The front left corner of a driverless carrier has a signal lamp behind its rounded body. Design the part that carries it from the frame. The datum is the centre of the corner's curve, with heights from the floor.

- The frame's cross wall is upright, 67 mm behind the datum. It has two M5 threads, 34 mm apart, centred 37 mm outboard at a height of 202 mm.
- The lamp's bracket sits on a level face at 181 mm. It looks out 53 degrees from the vehicle's side toward the front. Its foot is 84 mm wide and covers 48 to 70 mm from the datum along that line. Two 4.5 mm holes lie 56 mm out, 30 mm apart.
- Lamp and bracket weigh about 0.1 kg.
- Safety scanners look across this corner at 125 mm; stay above 150 mm.
- The lamp is fitted from above, the stand from the front.
- One per vehicle, 200 a year.

The lamp needs a level shelf held off an upright wall, which is an angle: S235 sheet, cut by laser and folded once.

The flange turns upward. Its two 5.5 mm holes sit 26 mm above the shelf's underside, so the screw heads clear the bend, and nothing hangs toward the scanners. The underside is at 176 mm, 51 mm above their plane.

From the wall the shelf runs forward 60 mm wide. It then spreads into a rounded lobe, 80 mm across and turned to the lamp's 53 degrees, which supports nearly the whole width of the foot.

A 0.1 kg lamp doesn't need 5 mm steel for strength. The thickness is there for the threads: two M4 holes are tapped straight into the shelf, so no nuts have to be held from below in a closed corner.

CAD program (CadQuery, mm):

```python
"""Lamp stand. For the front left corner, which has no scanner.

It is drawn for the rear left corner and mirrored at the end, so that the front is -y.
The origin is the corner's centre at the shelf's underside, 176 above the floor.
"""

import cadquery as cq

WIDTH = 680
DECK_L = 700  # flat top
NOSE = 135  # length of a nose, and radius of its corners
CORNER_X, CORNER_Y = WIDTH / 2 - NOSE, DECK_L / 2  # centres of the corners
LAMP_ANGLE = 53  # middle of a corner window, from the side
PLATE = 5  # base and walls
CROSS_Y = 278
CROSS_OUT = CROSS_Y + PLATE
LAMP_SCREW_R = 56
LAMP_SCREWS = 30
SCANNER_R = 61
SCANNER_W = 80
STAND_T, STAND_X, STAND_W, STAND_FLANGE, STAND_SCREWS, STAND_SCREW_H = 5, 242, 60, 38, 34, 26  # carries a corner lamp, from a cross wall
CLEAR = {3: 3.4, 4: 4.5, 5: 5.5, 6: 6.6, 8: 9, 10: 11}  # clearance holes
SIDES = (1, -1)

LAMP_STAND_FIXINGS = [(STAND_X + s * STAND_SCREWS / 2, STAND_SCREW_H) for s in SIDES]


def scanner_outline():
    """The lobe's outline, the same as a scanner's: round toward +x, where the lamp looks."""
    return (
        cq.Workplane("XY")
        .center(-SCANNER_W / 4, 0)
        .rect(SCANNER_W / 2, SCANNER_W)
        .extrude(STAND_T)
        .edges("|Z and <X")
        .fillet(15)
        .union(cq.Workplane("XY").circle(SCANNER_W / 2).extrude(STAND_T))
    )


LAMP_FIXINGS = [(LAMP_SCREW_R, s * LAMP_SCREWS / 2) for s in SIDES]


def corner_stand(x, width, end, fixings):
    """An angle that reaches from a cross wall into the rear left corner, above the scan plane. The origin is the corner's centre, at that height."""
    wall = CROSS_OUT - CORNER_Y
    middle = x - CORNER_X
    holes = (
        cq.Workplane("XZ")
        .pushPoints([(across - CORNER_X, z) for across, z in fixings])
        .circle(CLEAR[5] / 2)
        .extrude(-wall)
    )
    return (
        cq.Workplane("YZ", origin=(middle, 0, 0))
        .polyline([
            (wall, STAND_FLANGE),
            (wall, 0),
            (end, 0),
            (end, STAND_T),
            (wall + STAND_T, STAND_T),
            (wall + STAND_T, STAND_FLANGE),
        ])
        .close()
        .extrude(width / 2, both=True)
        .edges(cq.selectors.NearestToPointSelector((middle, wall, 0)))
        .fillet(2 * STAND_T)
        .edges(cq.selectors.NearestToPointSelector((middle, wall + STAND_T, STAND_T)))
        .fillet(STAND_T)
        .cut(holes)
    )


lobe = scanner_outline().translate((SCANNER_R, 0, 0)).rotate((0, 0, 0), (0, 0, 1), LAMP_ANGLE)
threads = (
    cq.Workplane("XY")
    .transformed(rotate=(0, 0, LAMP_ANGLE))
    .pushPoints(LAMP_FIXINGS)
    .circle(4 / 2)
    .extrude(STAND_T)
)
stand = corner_stand(STAND_X, STAND_W, SCANNER_W / 2, LAMP_STAND_FIXINGS).union(lobe).cut(threads)

result = stand.mirror("XZ")
```
